Please design the arm that carries a front motor of a small drone. Each craft has a left and a right one, 2,000 a year in all; one part number would help.

Datum: craft centreline, x outward, y rearward. The root lies flat on a deck whose edge is at x = 17. It takes an M2 screw at (8, -31.8), and at (4.4, -24.6) a knurled M2 press nut that needs a 3.2 mm hole. The deck's 1.8 mm spare hole at (13, -25) goes on through the arm. The opposite arm starts at x = 0, and a circuit board at arm height reaches forward to y = -18.

The motor's axis is at (70.6, -32). Its four M2 threads lie on a 9 mm circle, at 45° to the arm. A 4 mm clip and the shaft's end project 1.5 mm below its mounting face. Three 1.4 mm leads run along the top, side by side.

The motor lifts up to 5.5 N. A bad landing pushes the tip up with 36 N, which mustn't leave the arm bent.

The landing decides the section. I make the arm 3 mm thick, with a shank of up to 6.6 mm that holds the 4.2 mm row of leads. The weakest place is a 1.8 mm spare hole near the root, 58 mm from the motor, where about 5.4 mm of width remains. There 36 N x 58 mm / 8.1 mm³ = 258 MPa, well under the 470 MPa or so at which 7075-T6 yields. The motor's own lift causes only 39 MPa.

The tip widens into ears round the four 2.2 mm screw holes. A 4.8 mm centre hole clears the clip and leaves 1 mm to each screw hole. The root spreads to take both fixings and stops 0.1 mm short of the centreline.

Every cut goes straight through, so the same piece turned over serves the other side. I mill the outline and the larger openings with a 2 mm cutter, because a laser leaves fine cracks in the edges of 7075. Then I drill the small holes and the press-nut hole, and anodise.

The part in CadQuery (millimetres):

```python
"""Front arm."""

import math
import cadquery as cq

ARM_T = 3
M2_CLEAR = 2.2
MOTOR_AT = {"front": (70.6, -32), "rear": (70, 76.3)}
ARM_ANGLE = {"front": -6.5, "rear": 44}
ARM_POST = {"front": (8, -31.8), "rear": (9, 28.7)}
ARM_NUT = {"front": (4.4, -24.6), "rear": (4, 21.7)}
ARM_SPARE = {"front": (13, -25), "rear": (13.7, 23.8)}
SPARE_D, PRESS_NUT_D = 1.8, 3.2
MOTOR_PCD, CLIP_RELIEF_D = 9, 4.8           # motor face: 4 x M2 on 9 mm
ARM_EYE = [(7.6, 2.2, 1.2), (10.2, 2, 3), (12.3, 0, 1.3)]
SHANK_W, BAND_L = 6.6, 10
BAND_AT = {"front": -46.3, "rear": -63.5}
ARM_TIP = [(-8.4, 2.75, 3), (-4.2, 7.2, 2.6), (0, 5, 2), (4.2, 7, 2.2), (6.4, 4, 1), (10.6, 3.9, 5), (15.6, 0, 2.6)]
ARM_ROOT = {"front": [(9, -20.8, 6), (0.1, -20.8, 1), (0.1, -27.6, 1), (4.2, -30, 2), (6, -34.7, 2), (10.6, -34.7, 2.2), (11.6, -28.7, 2)],
            "rear": [(13.4, 26.3, 1), (11.4, 31.5, 2), (6.6, 31.5, 2), (4.4, 26.4, 2), (0.1, 24, 1), (0.1, 18, 1), (14.3, 18, 1.5)]}


def outline(corners):
    """A closed wire through corners (x, y, radius), each rounded by its radius."""
    wire = cq.Workplane("XY")
    for i, (x, y, r) in enumerate(corners):
        before, after = corners[i - 1], corners[(i + 1) % len(corners)]
        p = cq.Vector(x, y)
        a, b = (cq.Vector(*before[:2]) - p).normalized(), (cq.Vector(*after[:2]) - p).normalized()
        half = a.getAngle(b) / 2
        reach = r / math.tan(half)
        start, end = p + a * reach, p + b * reach
        wire = wire.lineTo(start.x, start.y) if i else wire.moveTo(start.x, start.y)
        if r:
            middle = p + (a + b).normalized() * (r / math.sin(half) - r)
            wire = wire.threePointArc((middle.x, middle.y), (end.x, end.y))
    return wire.close()


def whole_across(half):
    """Both halves of an outline that is symmetric about y = 0."""
    return half + [(x, -y, r) for x, y, r in reversed(half) if y]


def turned(corners, angle, at=(0, 0)):
    c, s = math.cos(math.radians(angle)), math.sin(math.radians(angle))
    return [(at[0] + x * c - y * s, at[1] + x * s + y * c, *rest) for x, y, *rest in corners]


MOTOR_HOLES = [turned([(MOTOR_PCD / 2, 0)], 45 + 90 * k)[0] for k in range(4)]


def arm_edge(end):
    tip = whole_across([(BAND_AT[end] + BAND_L / 2, SHANK_W / 2, 0), *ARM_TIP])
    band = [(BAND_AT[end] - BAND_L / 2 - 1, side * SHANK_W / 2, 0) for side in (1, -1)]
    root = ARM_ROOT[end][::-1]
    return turned([band[0], *tip, band[1]], ARM_ANGLE[end], MOTOR_AT[end]) + root


def arm_holes(end):
    """Diameter and places of an arm's round holes."""
    return {M2_CLEAR: turned(MOTOR_HOLES, ARM_ANGLE[end], MOTOR_AT[end]) + [ARM_POST[end]], SPARE_D: [ARM_SPARE[end]], PRESS_NUT_D: [ARM_NUT[end]],
            CLIP_RELIEF_D: [MOTOR_AT[end]]}


end = "front"

piece = outline(arm_edge(end)).extrude(ARM_T)
piece = piece.cut(outline(turned(whole_across(ARM_EYE), ARM_ANGLE[end], MOTOR_AT[end])).extrude(ARM_T))
for d, points in arm_holes(end).items():
    piece = piece.cut(cq.Workplane("XY").pushPoints(points).circle(d / 2).extrude(ARM_T))

result = piece
```
